- Hinge between a lifting link and the two lugs of a robot's lift table.
- Datum: the outer face of the outer lug. That lug takes 0 to 10 mm, the link 10.5 to 30.5, the inner lug 31 to 41.
- Both lugs are bored 20.03 mm; they are welded on, so allow 1 mm for their spread.
- The link runs on a needle bearing without an inner ring, for a 20 mm h5 shaft, and swings 20 degrees.
- A set screw in the outer lug stops the pin from turning.
- The pin goes in from the outside and must come out again for service.
- Load: up to 5.5 kN across the pin, if only two of the table's four links bear.
- 6,000 a year.

The needles roll directly on the pin, so its surface has to be as hard and round as a bearing ring. It is turned from 16MnCr5, case-hardened and ground to 19.995 mm.

Strength is no problem. With 5.5 kN spread over the link's 20 mm and carried by lugs 31 mm apart at their centres, the moment is 29 N m and the stress 37 MPa.

A head of 24 mm diameter and 3 mm thickness stops the pin at the outer lug. At the far end a groove for a standard 20 mm circlip starts at 42 mm, 1 mm beyond the lugs, which allows for their spread. Head and clip let the pin be drawn out without a press. Past the groove another 2.1 mm of pin backs up the clip, with a small chamfer to lead the pin through the needles.

The model, in build123d:

```python
"""Lug pin."""

from build123d import *

SLEEVE_L = 58
BUSH_FLANGE = 1.5
LUG_T, END_PLAY, LUG_PLAY = 10, 0.2, 0.5  # play beside a machined face, and beside a welded lug
PIVOT_SPAN = SLEEVE_L + 2 * (BUSH_FLANGE + LUG_PLAY + LUG_T)
KEEPER_GROOVE = (16, 4)
CRANK_Y, CRANK_T, LINK_Y, LINK_T, ROD_Y, ROD_T = 134, 25, 163, 20, 187.5, 12  # all three are faced to these thicknesses
PIN_D = 20
COLLAR_D = 24
NEEDLE_PIN = PIN_D - 0.005
CLEVIS_SPAN = LINK_T + 2 * (LUG_PLAY + LUG_T)
CLIP, CLIP_END = (1.2, 1.3, 19), 2.1  # DIN 471 size 20: thickness, groove's width and diameter
RUNNING, TIGHT = 0.03, 0.04  # taken off, or added to, a shaft


def turned(profile, mode=Mode.ADD):
    """A revolve about z of corners given as (diameter, z)."""
    with BuildSketch(Plane.XZ) as section:
        Polygon(*[(d / 2, z) for d, z in profile], align=None)
    revolve(section.sketch, Axis.Z, mode=mode)


def solid_of(profile):
    """Closes a turned outside to the axis."""
    return [(0, profile[0][1]), *profile, (0, profile[-1][1])]


def clip_end(d, z):
    """A journal's end with a DIN 471 groove that begins at z."""
    _, width, floor = CLIP
    return grooved_end(d, floor, z, z + width, z + width + CLIP_END)


def grooved_end(d, floor, z0, z1, end):
    return [(d, z0), (floor, z0), (floor, z1), (d, z1), (d, end - 0.5), (d - 1, end)]


def headed_pin(journal):
    return [(COLLAR_D - 1, -3), (COLLAR_D, -2.5), (COLLAR_D, 0), (journal[0][0], 0), *journal]


def collared_pin(y, width):
    """Pressed into a crank; its journal carries an eye of that width at y."""
    seat, collar = PIN_D + TIGHT, y - CRANK_Y - END_PLAY
    return [(seat - 1, 0), (seat, 1), (seat, CRANK_T), (COLLAR_D, CRANK_T), (COLLAR_D, collar), (NEEDLE_PIN, collar), *clip_end(NEEDLE_PIN, collar + width + 2 * END_PLAY)]


PIN_PROFILES = {
    "pivot": headed_pin(grooved_end(PIN_D - RUNNING, KEEPER_GROOVE[0], (LUG_T - KEEPER_GROOVE[1]) / 2, (LUG_T + KEEPER_GROOVE[1]) / 2, PIVOT_SPAN + 1)),
    "lug": headed_pin(clip_end(NEEDLE_PIN, CLEVIS_SPAN + 2 * LUG_PLAY)),
    "crank": collared_pin(LINK_Y, LINK_T),
    "rod": collared_pin(ROD_Y, ROD_T),
}
kind = "lug"

with BuildPart() as part:
    turned(solid_of(PIN_PROFILES[kind]))

result = part.part
```
